A servo motor is to be mounted on the back of a robot's elbow reducer by this part, in line with it and without letting grease out. Measure from the reducer's back face: it is 132 mm across, with a spigot 56 mm in diameter and 4 high, and six M4 threads on a 119 mm circle, the first at 30°. The reducer's input sleeve, 36 mm across, stands 16 mm out of that face and must end against the motor's shaft shoulder, 4 mm ahead of the motor's face. The motor has a shaft seal, an 80 mm square flange, a pilot 70 mm in diameter and 3 high, and four M6 screws on a 90 mm circle at 45°, which reach 12 mm beyond its face. Reducer, part and motor go together through a 132 mm bore. The motor weighs 4 kg and its torque peaks at 8 N m. Yearly need: 300.

Sleeve and shaft shoulder fix the thickness: 16 + 4 = 20 mm. The assembly bore fixes the outside, 131.88 mm. What remains is to hold two pilots in line and keep the grease in.

The flange is turned from 6061-T6 bar. Its 56 mm bore for the reducer's spigot and its 70 mm seat for the motor, 3.5 mm deep, are cut in one chucking, so neither adds an error to the other. The loads are small, and aluminium carries them easily.

Six counterbores, 8 mm wide and 7 deep, sink the M4 heads below the motor's side. The four M6 threads are blind: with the drill's point they end 2 mm short of the reducer's side, so no grease creeps along them. A groove in that side, 3.2 mm wide and 2 deep, takes a 103 × 2.5 O-ring. It lies inside the M4 holes, which therefore stay dry. Grease also comes out round the input sleeve and fills the bore up to the motor. The motor's face must therefore be laid in liquid gasket all round its pilot at assembly; its shaft seal keeps the grease out of the motor itself.

CAD program (build123d, mm):

```python
"""J3 motor flange."""

import math
from typing import NamedTuple
from build123d import *

SHOULDER_X, SHOULDER_Z = 170, 535
ARM_LENGTH = 730
ELBOW_OFFSET = 130
FOREARM_LENGTH = 1093
ARM_LEAN = 30
STOCK = 3
LEAD_IN = 0.5
BOSS_WALL, BOSS_DEEP = 5, 18  # round and behind a thread whose screw comes from the wet side, so that it stays blind
PILOT_PLAY = 0.12
PITCH = {3: 0.5, 4: 0.7, 5: 0.8, 6: 1, 8: 1.25, 10: 1.5, 12: 1.75, 14: 2}
CLEARANCE = {3: 3.4, 4: 4.5, 5: 5.5, 6: 6.6, 8: 9, 10: 11, 12: 13.5, 14: 15.5}
COUNTERBORE = {3: 6.5, 4: 8, 5: 10, 6: 11, 8: 15, 10: 18, 12: 20, 14: 24}
CORD, CORD_GROOVE, CORD_DEPTH = 2.5, 3.2, 2  # O-rings in face grooves


class Servo(NamedTuple):
    """An AC servo motor with brake and encoder. Its flange face is z = 0, and its shaft points to +z."""
    square: float
    corners: float  # across
    pilot: float
    pilot_high: float
    circle: float
    screw: int
    flange: float
    body: float
    cap_d: float
    cap: float
    shaft: int
    shaft_length: float
    end_screw: int
    socket_z: float  # of the power lead; the encoder's lies socket_step further back
    socket_step: float
    socket_high: float
    low_sockets: bool = False  # they take angled plugs, whose leads run across the case to its +y


SERVO_1000 = Servo(80, 104, 70, 3, 90, 6, 8, 138, 70, 27, 19, 35, 6, -95, 28, 12)
J3_CASE = [(132, 22), (159, 42), (132, 62), (56, 66)]
J3_FLANGE_THICK = 20
J3_CORD = 103
J3_FACE = -132
X, Y, Z = Vector(1, 0, 0), Vector(0, 1, 0), Vector(0, 0, 1)


class Side(NamedTuple):
    """A flat face to sketch on or to machine: its two sketch axes, and the way out of the metal."""
    origin: Vector
    u: Vector
    v: Vector
    out: Vector

    def at(self, u=0, v=0, high=0):
        return self.origin + self.u * u + self.v * v + self.out * high

    def lifted(self, high):
        return self._replace(origin=self.at(high=high))

    def flipped(self):
        return self._replace(out=-self.out)

    def moved(self, place):
        origin = (place * Pos(self.origin)).position
        return Side(origin, *((place * Pos(self.origin + way)).position - origin for way in self[1:]))

    def place(self, u=0, v=0, high=0, turn=0):
        return Plane(self.at(u, v, high), self.u, self.out).location * Rot(0, 0, turn)


def side(way, level, about=(0, 0)):
    """The face that looks along way ("-Y") at that coordinate. It is sketched in the two other coordinates, from about."""
    axis, u, v = {"X": (X, Y, Z), "Y": (Y, X, Z), "Z": (Z, X, Y)}[way[1]]
    return Side(axis * level + u * about[0] + v * about[1], u, v, axis if way[0] == "+" else -axis)


def polar(radius, angle, about=(0, 0)):
    return about[0] + radius * math.cos(math.radians(angle)), about[1] + radius * math.sin(math.radians(angle))


def circle_of(count, diameter, first=0, about=(0, 0)):
    return [polar(diameter / 2, first + 360 * k / count, about) for k in range(count)]


def rectangle(u0, u1, v0, v1, radius=0):
    return [(u0, v0, radius), (u1, v0, radius), (u1, v1, radius), (u0, v1, radius)]


def centred(wide, high, radius=0, about=(0, 0)):
    return rectangle(about[0] - wide / 2, about[0] + wide / 2, about[1] - high / 2, about[1] + high / 2, radius)


def disc(diameter, about=(0, 0)):
    return centred(diameter, diameter, diameter / 2, about)


def legs(corners):
    """Each corner with its radius, and the directions in which the outline comes and goes."""
    points = [Vector(*corner[:2]) for corner in corners]
    for k, corner in enumerate(corners):
        yield points[k], sum(corner[2:]), (points[k] - points[k - 1]).normalized(), (points[(k + 1) % len(points)] - points[k]).normalized()


def hand_of(corners):
    """1 if an outline runs anticlockwise, else -1."""
    return math.copysign(1, sum(a[0] * b[1] - a[1] * b[0] for a, b in zip(corners, corners[1:] + corners[:1])))


def inset(corners, by, least=0):
    """An outline moved inward all round; rounded corners keep at least that radius."""
    hand, moved = hand_of(corners), []
    for point, radius, come, go in legs(corners):
        point += Z.cross(come + go) * (hand * by / (1 + come.dot(go)))
        moved.append((point.X, point.Y, radius and max(radius - by * hand * math.copysign(1, come.cross(go).Z), least)))
    return moved


def sketch(on, corners):
    """A face on a side, through corners (u, v) or (u, v, radius)."""
    if hand_of(corners) * on.u.cross(on.v).dot(on.out) < 0:
        corners = corners[::-1]
    bends = []
    for point, radius, come, go in legs(corners):
        half = math.radians(come.get_angle(go)) / 2
        reach, crown = radius * math.tan(half), (go - come).normalized() * (radius / math.cos(half) - radius) if radius else Vector()
        bends.append([on.at(p.X, p.Y) for p in (point - come * reach, point + crown, point + go * reach)])
    edges = []
    for before, (start, middle, end) in zip(bends[-1:] + bends, bends):
        if (start - before[2]).length > 1e-5:
            edges.append(Edge.make_line(before[2], start))
        if (end - start).length > 1e-5:
            edges.append(Edge.make_three_point_arc(start, middle, end))
    return Face(Wire(edges)).clean()


def lathe_sketch(on, corners, spot=(0, 0)):
    """A half section (radius, height) about the normal of a side, and that axis."""
    return sketch(Side(on.at(*spot), on.u, on.out, on.u.cross(on.out)), corners), Axis(on.at(*spot), on.out)


def stepped(outside, bore=(), start=0, chamfer=0.0):
    """The half section of a turned piece, from lists of (diameter, up to z). Its outer edges are broken by chamfer."""
    def stairs(steps):
        return [(d / 2, z) for (d, top), low in zip(steps, [start] + [top for _, top in steps]) for z in (low, top)]
    points = stairs(outside) + stairs(bore or [(0, outside[-1][1])])[::-1]
    points = [p for k, p in enumerate(points) if p != points[k - 1]]
    section = []
    for point, _, come, go in legs(points):
        if abs(come.cross(go).Z) > 0.5:
            cut = chamfer if point.X and come.cross(go).Z > 0 else 0
            section += [(round(p.X, 4), round(p.Y, 4)) for p in ([point - come * cut, point + go * cut] if cut else [point])]
    return section


def prism(on, corners, high, below=0):
    return Solid.extrude(sketch(on.lifted(-below), corners), on.out * (high + below))


class Cut(NamedTuple):
    """A machining feature, measured down from a side. above: how much metal may stand over that side."""
    kind: str  # drill, tap, ream, sink, bore, groove, scallop: round, at spots; face, pocket, undercut, outside: spots are an outline
    on: Side
    spots: list
    size: float = 0
    depth: float = 0
    above: float = 0
    pitch: float = 0

    @property
    def drilled(self):
        """Diameter and depth of the drill that goes first."""
        return {"tap": (round(self.size - self.pitch + 0.01, 1), self.depth + 2.5 * self.pitch), "ream": (self.size - (0.2 if self.size < 13 else 0.5), self.depth + 1.5)}.get(self.kind, (self.size, self.depth))

    def moved(self, place):
        return self._replace(on=self.on.moved(place))

    def solids(self):
        if self.kind == "face" and self.size:  # a ring: size is its inner diameter
            return prism(self.on, self.spots, self.above).cut(prism(self.on, disc(self.size), self.above + 1, 1)).solids()
        if self.kind in ("face", "pocket", "undercut"):
            return [prism(self.on, self.spots, self.above, self.depth)]
        if self.kind == "outside":
            return prism(self.on, inset([c[:2] for c in self.spots], -self.size), self.above, self.depth).cut(prism(self.on, self.spots, self.above + 1, self.depth + 1)).solids()
        r, top = self.size / 2, self.above
        section = [(0, top), (r, top), (r, -self.depth)]
        if self.kind in ("bore", "ream"):
            section[1:2] = [(r + LEAD_IN, top)] * bool(top) + [(r + LEAD_IN, 0), (r, -LEAD_IN)]
        if self.kind in ("drill", "tap", "ream"):
            d, deep = self.drilled
            section += [(d / 2, -self.depth), (d / 2, -deep)] * (self.kind != "drill") + [(0, -deep - 0.3 * d)]
        elif self.kind == "groove":
            section = rectangle(r - CORD_GROOVE / 2, r + CORD_GROOVE / 2, -self.depth, top)
        else:
            section += [(0, -self.depth)]
        return [Solid.revolve(face, 360, axis) for face, axis in (lathe_sketch(self.on, section, spot) for spot in self.spots)]


def drill(on, spots, d, depth, above=0):
    return Cut("drill", on, spots, d, depth, above)


def tap(on, spots, d, depth, above=0, pitch=0):
    return Cut("tap", on, spots, d, depth, above, pitch or PITCH[d])


def sink(on, spots, d, depth, above=0):
    return Cut("sink", on, spots, d, depth, above)


def groove(on, cord_bore, spot=(0, 0)):
    return Cut("groove", on, [spot], cord_bore + CORD, CORD_DEPTH)


def machine(cuts):
    """Inside a BuildPart: takes the cuts off."""
    if cuts:
        add([solid for cut in cuts for solid in cut.solids()], mode=Mode.SUBTRACT, clean=False)


def within(place, cuts):
    """Cuts given in a link's frame, for a piece that stands at place in it."""
    return [cut.moved(place.inverse()) for cut in cuts]


class Screws(NamedTuple):
    """A set of screws in the frame of a link. on is the face of the tapped piece; the heads bear grip above it."""
    link: str
    on: Side
    spots: list
    d: int
    length: int
    grip: float
    standard: str = "ISO4762"

    @property
    def name(self):
        return f"{'Screw' if self.standard == 'ISO4762' else 'Button screw'} M{self.d}x{self.length}"

    @property
    def seat(self):
        return self.on.lifted(self.grip)

    def tapped(self, through=0):
        return tap(self.on, self.spots, self.d, through + 2 * PITCH[self.d] if through else math.ceil(self.length - self.grip + 1.5 * PITCH[self.d]))

    def clear(self, from_below=False):
        return drill(self.on.flipped() if from_below else self.seat, self.spots, CLEARANCE[self.d], self.grip + 0.5)

    def sunk(self, above, d=0):
        return sink(self.seat, self.spots, d or COUNTERBORE[self.d], 0, above)

    def bosses(self, wall=BOSS_WALL):
        """The metal that a core leaves behind the tapped face."""
        return [prism(self.on, disc(self.d + 2 * wall, spot), STOCK + 1, BOSS_DEEP) for spot in self.spots]

    def holes(self):
        """Clearance holes right through every plate and gasket under the heads."""
        return sink(self.seat, self.spots, CLEARANCE[self.d], self.grip)

    def places(self):
        return [LINKS[self.link] * self.seat.place(*spot) for spot in self.spots]


ARM = Pos(SHOULDER_X, 0, SHOULDER_Z) * Rot(0, -ARM_LEAN, 0)
ELBOW = ARM * Pos(0, 0, ARM_LENGTH)
FOREARM = ELBOW * Pos(0, 0, ELBOW_OFFSET)
HEAD = FOREARM * Pos(FOREARM_LENGTH, 0, 0)
LINKS = {"base": Pos(), "turret": Pos(), "J1 input": Pos(), "J1 rotor": Pos(), "J2 rotor": Pos(), "arm": ARM, "elbow": ELBOW, "J3 rotor": ELBOW,
         "forearm": FOREARM, "head": HEAD, "J6 rotor": HEAD, "flange": HEAD}
J3_BACK = J3_FACE + J3_CASE[2][1]
J3_MOTOR_Y = J3_BACK + J3_FLANGE_THICK
J3_DRIVE = side("+Y", J3_FACE).place(turn=180)
J3_MOTOR_FLANGE = J3_DRIVE * Pos(0, 0, J3_CASE[2][1])
J3_MOTOR = side("-Y", J3_MOTOR_Y).place(turn=180)


def motor_screws(link, servo, place, length):
    return Screws(link, side("-Z", 0).moved(place), circle_of(4, servo.circle, 45), servo.screw, length, servo.flange)


J3_FLANGE_SCREWS = Screws("elbow", side("+Y", J3_BACK), circle_of(6, 119, 30), 4, 20, 13)
J3_MOTOR_SCREWS = motor_screws("elbow", SERVO_1000, J3_MOTOR, 20)
UPRIGHT = side("+Z", 0)


def motor_flange_section(rim, servo, case):
    """One bore sits on the reducer's spigot and the other takes the motor's: both are turned in one chucking."""
    thick = rim[-1][1]
    return stepped([(d - PILOT_PLAY, z) for d, z in rim], [(case[3][0], thick - servo.pilot_high - 0.5), (servo.pilot, thick)], chamfer=LEAD_IN)


J3_FLANGE_SECTION = motor_flange_section([(J3_CASE[2][0], J3_FLANGE_THICK)], SERVO_1000, J3_CASE)


def motor_flange_cuts(place, thick, own, motor, cord):
    return [groove(UPRIGHT.flipped(), cord), *within(place, [own.sunk(thick - own.grip), own.clear(), motor.tapped()])]


def j3_flange_cuts():
    return motor_flange_cuts(J3_MOTOR_FLANGE, J3_FLANGE_THICK, J3_FLANGE_SCREWS, J3_MOTOR_SCREWS, J3_CORD)


def through(on, spots, d, pitch, thick):
    return tap(on.lifted(thick), spots, d, thick + 2 * pitch, pitch=pitch)


section = J3_FLANGE_SECTION
cuts = j3_flange_cuts()

with BuildPart() as piece:
    revolve(*lathe_sketch(UPRIGHT, section))
    machine(cuts)

result = piece.part
```
